We need the post that stands at each side of a platform's gate. It runs from a floor plate, whose top is 8 mm over the floor, up to the railing's top at 2650 mm. The deck lies at 1550 mm, and its frame is joined to the post just under that.

One post carries a self-closing gate on two hinges, at 2230 and 2520 mm. The gate swings past the other post with only 10 mm of gap. On the face toward the deck, an emergency stop box is fixed by two M4 screws, 92 mm apart one over the other, with their middle at 2380 mm.

A person may lean on the top with 500 N. Make both posts alike. Damp hall; 12 a year.

The gate's 10 mm gap asks for stiffness more than strength. I take 80 x 80 x 4 mm square tube in S235. Leaning on the top gives 500 N x 1100 mm; on about 28,000 mm³ that is 20 MPa. With the part below the deck bending too, the top moves about 2 mm. A 50 x 50 x 3 mm tube would also hold, but would give about 11 mm, more than the gap.

The length is 2650 - 8 = 2642 mm, sawn square at both ends. The foot is welded to its plate, and the deck's frame and the hinges are welded to flat faces.

Two M4 threads for the stop box go into one wall, 2326 and 2418 mm from the foot. The 4 mm wall needs no inserts. Both posts get the threads, though only one carries the box; that way they can't be mixed up. They are painted with the platform.

CAD program (CadQuery, mm):

```python
"""Gate post. Its foot lies on z = 0, 8 mm over the floor, and +x points to the deck."""

import cadquery as cq

TUBE_80 = (80, 80, 4)  # w, h, wall
FLOOR_PLATE_T = 8
RAILING_Z = 2650
GATE_SWITCH_Z = 2380
STOP_STATION_BOLTS = (-46, 46)


def rounded_bar(w, h, r, length):
    return cq.Workplane("XY").rect(w, h).extrude(length).edges("|Z").fillet(r)


def tube(size, length):
    w, h, wall = size
    outer = rounded_bar(w, h, 1.5 * wall, length)
    inner = rounded_bar(w - 2 * wall, h - 2 * wall, 0.5 * wall, length)
    return outer.cut(inner)


def flank(x):
    """The face at x of a section that lies along z; points on it are (y, z)."""
    return cq.Workplane("YZ", origin=(x, 0, 0))


width, _, wall = TUBE_80

post = (
    tube(TUBE_80, RAILING_Z - FLOOR_PLATE_T)
    .copyWorkplane(flank(width / 2))
    .pushPoints([(0, GATE_SWITCH_Z - FLOOR_PLATE_T + dz) for dz in STOP_STATION_BOLTS])
    .hole(4, wall)
)

result = post
```
